Three servomotors stand in an upright row at the back of a robot's arm, and this part carries them. Datum: the middle motor's axis and the arm's rear face; x across, y up.

- Motors at y = 0 and ±159.5: flange 150 square, spigot 130 × 4, four M10 screws on a 165 circle, on the diagonals. 12 kg and 35 N m each.
- Each motor's shaft also runs in a ball bearing, 32 × 9, that begins 3.1 mm behind the arm's face and stays on its shaft.
- The arm's rear face is 176 × 504, with M8 threads at (±77, 0 and ±160), (±40, -238) and (±40, 241), and 8 mm pins at (-78, -190) and (78, 190).
- A belt roller on the inner side needs an M8 thread at (-25, 76).

The joint is sealed with liquid sealant, yet must come apart for service. 500 a year.

Each motor must line up with its shaft's bearing, so pilot and bearing seat belong in one piece. They also set the thickness: a 5 mm pilot from outside, a 12.5 mm bearing seat from inside and a 2.5 mm web between make 20 mm.

The blank is laser-cut from 6061-T6 plate to the arm's own 176 × 504 outline. Bearing seats and dowel holes are bored in one set-up, and those holes then locate the plate for the motor pilots.

The bearings stay on their shafts, so their seats are 0.02 mm over size with a lead-in, and the plate slides on and off. Two M8 threads, at the corners without pins, take jacking screws that break the sealant. The ten screws to the arm are sunk 9 mm. The motors' M10 threads go right through the plate.

The part in CadQuery (millimetres):

```python
"""Motor plate."""

import math
import cadquery as cq

FIT = 0.02
PLAY = 0.06  # clearance of a sliding fit


def polar(r, degrees):
    return r * math.cos(math.radians(degrees)), r * math.sin(math.radians(degrees))


def ring_of(circle, count):
    """Points on a pitch circle, half a step off the x axis."""
    return [polar(circle / 2, 360 * (k + 0.5) / count) for k in range(count)]


LEAD_IN, LEAD_IN_ANGLE = 1.5, 30
PILOT_HIGH = 5
SPIGOT = 130
B6002_OUTER, B6002_WIDE = 32, 9
CLIP = 1
BELT_PITCH = 5
BELT_TOOTH = 1.2


def belt_seat(teeth):
    return teeth * BELT_PITCH / (2 * math.pi) - 0.6


IDLER_D = 40
IDLER_THROW = 4
IDLER_FOOT = 1


def idler_centre(length, teeth, span, along, side):
    slack = length - teeth * BELT_PITCH - 2 * span
    lift = math.sqrt(2 * slack * along * (span - along) / span)
    return along, side * round(belt_seat(teeth) - BELT_TOOTH + lift - IDLER_D / 2)


MOTOR_PLATE = 20
MOTOR_PITCH = 159.5
REAR_TEETH = 48
PLATE_SCREWS = [(s * 77, z) for s in (-1, 1) for z in (-160, 0, 160)] + [(s * 40, z) for s in (-1, 1) for z in (-238, 241)]
PLATE_DOWELS, PLATE_JACKS = [(s * 78, s * 190) for s in (-1, 1)], [(s * 78, -s * 190) for s in (-1, 1)]
THRUST_WASHER, END_PLAY, SHIM = 2, 0.1, 1
THRUST = THRUST_WASHER + END_PLAY
MOTOR_PLACES = [(0, k * MOTOR_PITCH) for k in (-1, 0, 1)]  # A4, A6, A5
PLATE_BEARING = THRUST + SHIM + CLIP - IDLER_FOOT  # from the plate's inside to those bearings
PLATE_BORE = PLATE_BEARING + B6002_WIDE + 0.4
along, across = idler_centre(560, REAR_TEETH, MOTOR_PITCH, MOTOR_PITCH / 2, -1)
PLATE_IDLER = (across, along - IDLER_THROW)
MOTOR_SCREWS = [(x + u, y + v) for x, y in MOTOR_PLACES for u, v in ring_of(165, 4)]


def make_motor_seat():
    """Bearing seat with its lead-in, shaft room and motor pilot."""
    bearing, room, pilot = (B6002_OUTER + FIT) / 2, 27 / 2, (SPIGOT + PLAY) / 2
    flare = LEAD_IN * math.tan(math.radians(LEAD_IN_ANGLE))
    return (
        cq.Workplane("XZ")
        .polyline([
            (0, 0),
            (bearing + flare, 0),
            (bearing, LEAD_IN),
            (bearing, PLATE_BORE),
            (room, PLATE_BORE),
            (room, MOTOR_PLATE - PILOT_HIGH),
            (pilot, MOTOR_PLATE - PILOT_HIGH),
            (pilot, MOTOR_PLATE),
            (0, MOTOR_PLATE),
        ])
        .close()
        .revolve(360, (0, 0), (0, 1))
    )


def make_motor_plate():
    plate = (
        cq.Workplane("XY")
        .box(176, 504, MOTOR_PLATE, centered=(True, True, False))
        .edges("|Z").fillet(24)
        .faces(">Z").workplane(origin=(0, 0, 0)).tag("top")
        # to the arm
        .pushPoints(PLATE_SCREWS).cboreHole(9, 15, 9)
        # dowels
        .workplaneFromTagged("top").pushPoints(PLATE_DOWELS).hole(8 + PLAY / 2)
        # motors
        .workplaneFromTagged("top").pushPoints(MOTOR_SCREWS).hole(10)
        # idler and jacks
        .workplaneFromTagged("top").pushPoints([PLATE_IDLER, *PLATE_JACKS]).hole(8)
    )
    seat = make_motor_seat()
    for x, y in MOTOR_PLACES:
        plate = plate.cut(seat.translate((x, y, 0)))
    return plate


result = make_motor_plate()
```
